- Bevel gear at a toy gearbox's output. It drives a second bevel gear 1:1 at 90 degrees, and is itself the socket for a child's axle.
- Datum: the point where both axes cross.
- Mate: 10 teeth, module 1, stub form, shift -0.1, its face from 6.0 to 3.6 mm off the datum, its teeth cut off at 10.1 mm outside diameter.
- Drive: a cross stub, 4.7 mm over arms 1.94 mm thick and 4 mm long, on a shoulder 5.75 mm behind the datum.
- A fixed plate's face lies 5.85 mm behind the datum and may take thrust. The drive's journal runs in its 4.9 mm bore.
- End wall: 1.5 mm thick, but relieved to 0.85 mm where the mate's tips pass, bore 6.8 mm, outer face 6.3 mm in front of the datum.
- The child's axle: cross, 4.7 mm over arms 1.8 mm thick. It goes in from the front by hand, holds by friction, and may be pushed with 30 N.
- 0.077 N m at stall, about 0.13 N m in a jam; 180 rpm, greased.
- 100,000 a year.

One acetal moulding does three jobs here: teeth at the back, a bearing hub through the end wall, and a cross socket in each end.

Teeth come first. The mate meets them at pitch radii from 3.6 to 5.0 mm, on average about 4.3 mm, so stall puts 0.077 / 0.0043 = 17.9 N on them. I use stub teeth, with 0.85 mm addendum, and a +0.1 shift that matches the mate's. In a jam I estimate 57 MPa, which needs a test.

The hub is 6.6 mm at its front, 0.2 mm free in the wall, and ends flush with it. It leaves at least 0.8 mm round the socket. That socket is 6.5 mm deep, with two pads 0.05 mm tight on the axle over a 3 mm land, and a lead-in at the mouth. Moulding scatter can use up those 0.05 mm. The core pin is left steel-safe and lapped at the mould's trial until the mean is at this fit, but bore and axle still vary from shot to shot, so the hold needs a test on parts from a whole run. A 1 mm wall divides it from the rear bore.

A 6.4 mm collar, 0.15 mm high, stands 0.1 mm off the plate behind. A push on the axle ends there and not in the gear train.

The part in FreeCAD (millimetres):

```python
"""Output mitre. The back of its teeth lies on z = 0, its front points to +z, and the brief's datum is at z = 5.6."""

import FreeCAD as App
import Part
from FreeCAD import Vector
from math import acos, cos, pi, radians, sin, sqrt, tan

DRAFT = 1  # walls
RIB_DRAFT = 0.5  # ribs, fins, tubes and bores
LAND = 3  # the part of a bore that guides has no draft
LEAD_IN = 0.3
PITCH = 9
CROSS_D, CROSS_ARM, CROSS_PLAY = 4.7, 1.8, 0.1  # the axle, and its play in a cross bore
CROSS_GRIP = 0.05  # two pads in a bore's land are this much tight on the axle, and hold anywhere along it with 10 to 30 N
END_X = -2.7
MITRE_FOOT = 1.2
THRUST_H = 0.15
MITRE_MODULE, MITRE_TEETH, MITRE_BACKLASH = 1, 10, 0.14
MITRE_ADDENDUM, MITRE_DEDENDUM, MITRE_SHIFT = 0.85, 1, 0.1
OUTPUT_BACK, OUTPUT_TOE, OUTPUT_MITRE_D = 5.6, 3.2, 11.2  # the mitres' faces, from their apex, and their outsides
MITRE_HUB_D = 6.6
SOCKET_DEPTH = 6.5
OUTPUT_COLLAR_D = 6.4
STUB_L = 4
SIDE_X = -PITCH  # the datum, on the scale on which END_X is the end wall's outer face


def cross(z=0, over=0, span=None):
    """Section of the set's cross axle; over makes it wider, and span is a size over the arms of its own."""
    r, half = (span or CROSS_D + over) / 2, (CROSS_ARM + over) / 2
    end = sqrt(r**2 - half**2)
    edges = []
    for k in range(4):
        turn = App.Rotation(Vector(0, 0, 1), 90 * k)
        arm = [(half, -half), (end, -half), (r, 0), (end, half), (half, half)]
        a, b, c, d, e = [turn.multVec(Vector(x, y, z)) for x, y in arm]
        edges += [Part.makeLine(a, b), Part.Arc(b, c, d).toShape(), Part.makeLine(d, e)]
    return Part.Wire(edges)


def flare(length):
    """How much wider a drafted bore gets over that length."""
    return 2 * length * tan(radians(RIB_DRAFT))


def cross_grips(floor, start):
    """Two pads at the ends of a cross bore's arms along X, from its floor to start, and their ramps."""
    way, r = 1 if start > floor else -1, (CROSS_D - CROSS_GRIP) / 2
    axis = Vector(0, 0, way)
    straight = abs(start - floor) + 0.9
    core = Part.makeCylinder(r, straight, Vector(0, 0, floor - way), axis)
    core = core.fuse(Part.makeCone(r, r + 0.4, 1.6, Vector(0, 0, start - way * 0.1), axis))
    core = core.rotated(Vector(0, 0, 0), Vector(0, 0, 1), 90)  # keeps the seam off the pads
    width = CROSS_ARM + 0.6
    bottom = min(floor - way, start + way * 1.5)
    pads = Part.makeBox(2 * CROSS_D, width, straight + 1.6, Vector(-CROSS_D, -width / 2, bottom))
    return pads.cut(core)


def cross_socket(floor, top, land=LAND):
    """A bore for the set's cross axle: it guides and grips at its floor, and opens toward the top."""
    way = 1 if top > floor else -1
    start, lip = floor + way * land, top - way * LEAD_IN
    over = CROSS_PLAY + flare(abs(lip - start)) + 0.01
    sections = [cross(floor, CROSS_PLAY), cross(start, CROSS_PLAY), cross(lip, over), cross(top, over + LEAD_IN, CROSS_D + over + 0.1)]
    return Part.makeLoft(sections, True, True).cut(cross_grips(floor, start))


def polar(r, angle, z=0):
    return Vector(r * cos(angle), r * sin(angle), z)


def flank(module, teeth, tip, root, backlash, shift=0, foot=1):
    """Radius and half angle along a 20 degree involute flank, from root to tip."""
    pressure = radians(20)
    base = module * teeth / 2 * cos(pressure)
    at_base = (pi / 2 + 2 * shift * tan(pressure) - backlash / 2 / module) / teeth + tan(pressure) - pressure
    start = max(base, root + 0.05)
    points = [(r, at_base - tan(acos(base / r)) + acos(base / r)) for r in (start, (start + tip) / 2, tip)]
    return [(root, foot * points[0][1]), *points]


def toothed(points, teeth, z=0):
    """A wheel's outline from one flank; the first tooth lies on +X."""
    (root, foot), step = points[0], 2 * pi / teeth
    edges = []
    for middle in (k * step for k in range(teeth)):
        a, b, c, d = [polar(r, middle - half, z) for r, half in points]
        e, f, g, h = [polar(r, middle + half, z) for r, half in reversed(points)]
        edges += [
            Part.makeLine(a, b),
            Part.Arc(b, c, d).toShape(),
            Part.makeLine(d, e),
            Part.Arc(e, f, g).toShape(),
            Part.makeLine(g, h),
            Part.makeLine(h, polar(root, middle + step - foot, z)),
        ]
    return Part.Wire(edges)


def mitre_teeth(back, toe, outside, shift):
    """Straight bevel teeth on z = 0, which run toward their apex at z = back, and end toe short of it."""
    slant, radius = cos(radians(45)), MITRE_MODULE * MITRE_TEETH / 2
    back_cone = radius / slant
    points = flank(MITRE_MODULE, MITRE_TEETH / slant, back_cone + MITRE_ADDENDUM, back_cone - MITRE_DEDENDUM, MITRE_BACKLASH, shift, MITRE_FOOT)
    rays = [(r * slant / (radius - (r - back_cone) * slant), half / slant) for r, half in points]
    height = back - toe
    teeth = Part.makeLoft([toothed([(ray * (back - z), half) for ray, half in rays], MITRE_TEETH, z) for z in (0, height)], True, True)
    envelope = Part.makeCone(outside / 2, outside / 2 - height * tan(radians(DRAFT)), height)
    # the seam lies in a gap between two teeth
    return teeth.common(envelope.rotated(Vector(0, 0, 0), Vector(0, 0, 1), 180 / MITRE_TEETH))


length = END_X - SIDE_X + OUTPUT_BACK
gear = mitre_teeth(OUTPUT_BACK, OUTPUT_TOE, OUTPUT_MITRE_D, MITRE_SHIFT)
gear = gear.fuse(Part.makeCone((MITRE_HUB_D + flare(length)) / 2, MITRE_HUB_D / 2, length))
gear = gear.fuse(Part.makeCylinder(OUTPUT_COLLAR_D / 2, THRUST_H, Vector(0, 0, -THRUST_H))).removeSplitter()
gear = gear.cut(cross_socket(STUB_L + 0.4, -THRUST_H))
gear = gear.cut(cross_socket(length - SOCKET_DEPTH, length))  # takes the set's cross axle

result = gear.removeSplitter()
Part.show(result)
```
